The left end of a screed blade hangs from a mast through one pivot, which lets the blade tilt 14.5° either way; design the blade's half of that joint. The pin is 16 mm in diameter and runs fore and aft. The mast's foot on it is 32 mm square and reaches 20 mm below the pin, and with its bearings and play it needs a 34.8 mm gap. The blade is stiffened by a channel, open to the rear, whose flange edges lie 25.4 mm ahead of the pin's middle, 35 mm below and 65 mm above it. A keeper plate at the rear stops the pin turning, held by an M6 screw 20 mm to the side. Normal drag is 800 N, 49 mm below the pin. A snag gives 2.2 kN, 97 mm below, and may bend the joint but not part it. 200 a year, in wet concrete.

The joint needs two legs around the foot and a firm root on the channel. One strip of 60 × 8 mm S235 flat bar, bent to a U, gives both and needs no weld between the legs.

The front leg is the taller. It reaches 65 mm above the pin and spans both channel flanges, where it is welded. The rear leg ends 22 mm above the pin and has the keeper's M6 thread. The U's floor is 44 mm below the pin; the foot's corners swing on a 26 mm radius, so they clear it. Pin holes are reamed after welding, in line.

Drag bends the floor with 800 × 49 = 39 N m. On 640 mm³ that is 61 MPa. A snag gives 213 N m and 333 MPa, above yield. It is just within the section's full plastic moment of 226 N m, so the shoe may take a set and need replacing.

The model, in build123d:

```python
"""Pinned shoe."""

from build123d import *

PAD = 8
PIN = 16
KEEPER_SCREW = 20
BUSH_FLANGE = 1
END_PLAY = 0.8
FOOT_PIN_Z = 135
FOOT_W = 32
FOOT_GAP = FOOT_W + 2 * BUSH_FLANGE + END_PLAY
CHANNEL = (40, 100)
CHANNEL_Z = 150
SHOE_W, SHOE_DROP, SHOE_BACK, SHOE_TOP = 60, 52, 22, CHANNEL_Z + CHANNEL[1] / 2 - FOOT_PIN_Z
Y = Vector(0, 1, 0)
Z = Vector(0, 0, 1)
BASE = (Align.CENTER, Align.CENTER, Align.MIN)
CUT = Mode.SUBTRACT


def outline(points, plane=Plane.XY):
    """A closed sketch; a point's third number is its corner radius."""
    with BuildSketch(plane) as sketch:
        Polygon(*[p[:2] for p in points], align=None)
        for u, v, radius in (p for p in points if len(p) == 3):
            fillet(sketch.vertices().sort_by_distance((u, v))[0], radius)
    return sketch.sketch


def bent(line, gauge, radius, plane):
    """The section of a bent sheet whose metal lies to the left of the mould line."""
    points = [Vector(p) for p in line]
    ways = [(b - a).normalized() for a, b in zip(points, points[1:])]
    near, far = [], []
    for point, before, after in zip(points, ways[:1] + ways, ways + ways[-1:]):
        inner = point + Z.cross(before + after) * gauge / (1 + before.dot(after))
        turn = before.cross(after).Z
        radii = [[], []] if abs(turn) < 1e-9 else [[radius + gauge], [radius]] if turn > 0 else [[radius], [radius + gauge]]
        near.append((point.X, point.Y, *radii[0]))
        far.append((inner.X, inner.Y, *radii[1]))
    return outline(near + far[::-1], plane)


def barrel(diameter, start, end, mode=Mode.ADD):
    """A round feature between two points; plain numbers lie on z."""
    start, end = (Vector(p) if isinstance(p, (tuple, Vector)) else Z * p for p in (start, end))
    with Locations(Plane(start, z_dir=end - start)):
        Cylinder(diameter / 2, (end - start).length, align=BASE, mode=mode)


def holes(diameter, mouths, way, depth):
    for mouth in mouths:
        barrel(diameter, Vector(mouth), Vector(mouth) + way * depth, CUT)


width = SHOE_W
middle = 0

half = FOOT_GAP / 2 + PAD
line = [(-half, SHOE_BACK), (-half, -SHOE_DROP), (half, -SHOE_DROP), (half, SHOE_TOP)]
with BuildPart() as shoe:
    extrude(bent(line, PAD, PAD, Plane.YZ.offset(middle)), width / 2, both=True)
    holes(PIN, [(0, -FOOT_GAP, 0)], Y, 2 * FOOT_GAP)
    holes(6, [(-KEEPER_SCREW, -half, 0)], Y, PAD)

result = shoe.part
```
